A generator set of 3.4 t hangs from one crane hook. A cross beam under the roof takes the hook, and one upright on each side wall leads the pull down to the skid. Design that upright.

Datum: its middle, the wall's outer face, the deck. The gap between the neighbouring wall panels is 158 mm. The beam, 140 mm wide and 100 high, comes from inside and ends at the top of the upright, 1,448 mm up. At the bottom the pull leaves through a separate foot plate, held by two M16 bolts at ±35 mm, 36 mm behind the face. The skid's deck is 67 mm deep there.

The neighbours are bolted on with M8, 24 mm behind the face. On one side a panel has bolts at heights 52, 730 and 1,300. On the other, a sill has one at 52 and a header one at 1,300, with a door between them. Left and right walls swap these sides. The bolts come from the neighbours' side, and nuts can't be held.

Pull: 16.5 kN each, plus some bending from the beam. It is exposed to rain. 600 a year.

Besides carrying 16.5 kN, the upright is part of the outer wall and a bolting edge for its neighbours. A channel does all three: its back is the wall, and its legs are the edges. A closed tube would leave no way to the foot bolts.

I fold it from 4 mm S235, 158 mm wide to fill the gap and 67 mm deep to match the deck. Inside, 150 mm remain, so the 140 mm beam enters between the legs and is welded to the channel's back.

At a pair of bolt holes about 1,050 mm² of steel is left, so the direct pull is 16,500 / 1,050 = 16 MPa. The rest of the steel's 235 MPa is there for the bending at the beam's corner, which a proof lift has to confirm.

Both legs have M8 threads at all three heights, 3.2 turns in 4 mm. The post is then symmetrical and fits either wall. Beside the door, though, no bolt fills the thread at 730, and it lies in front of the door's seal, so left open it would let rain in. An M8 x 6 set screw with sealant, flush with the leg's outer face, closes it. Laser, two bends, tapping, then welding and powder coat, and last the set screw, on the side that the wall calls for.

CAD program (CadQuery, mm):

```python
"""Post."""

import cadquery as cq

DECK = 420  # top of the skid
SHEET = 2  # thickness of the sheet that lies over the upright's top
RAIL_W = 67
POST_W = 1720 - 1562
EAVES = 1870
BOLT_IN = 24
POST_SEAM_ZS = (472, 1150, 1720)
POST_T = 4
ARCH_TOP = EAVES - SHEET


def above(*heights):
    return [z - DECK for z in heights]


half = POST_W / 2
height = ARCH_TOP - DECK

channel = (
    cq.Workplane("XY")
    .box(POST_W, RAIL_W, height, centered=(True, False, False))
    .edges("|Z and <Y")
    .fillet(2 * POST_T)
)
inside = (
    cq.Workplane("XY", origin=(0, POST_T, 0))
    .box(POST_W - 2 * POST_T, RAIL_W - POST_T, height, centered=(True, False, False))
    .edges("|Z and <Y")
    .fillet(POST_T)
)
bolts = (
    cq.Workplane("YZ", origin=(-half, 0, 0))
    .pushPoints([(BOLT_IN, z) for z in above(*POST_SEAM_ZS)])
    .circle(8 / 2)
    .extrude(POST_W)
)  # tapped M8; beside the door a set screw closes the middle one

result = channel.cut(inside).cut(bolts)
```
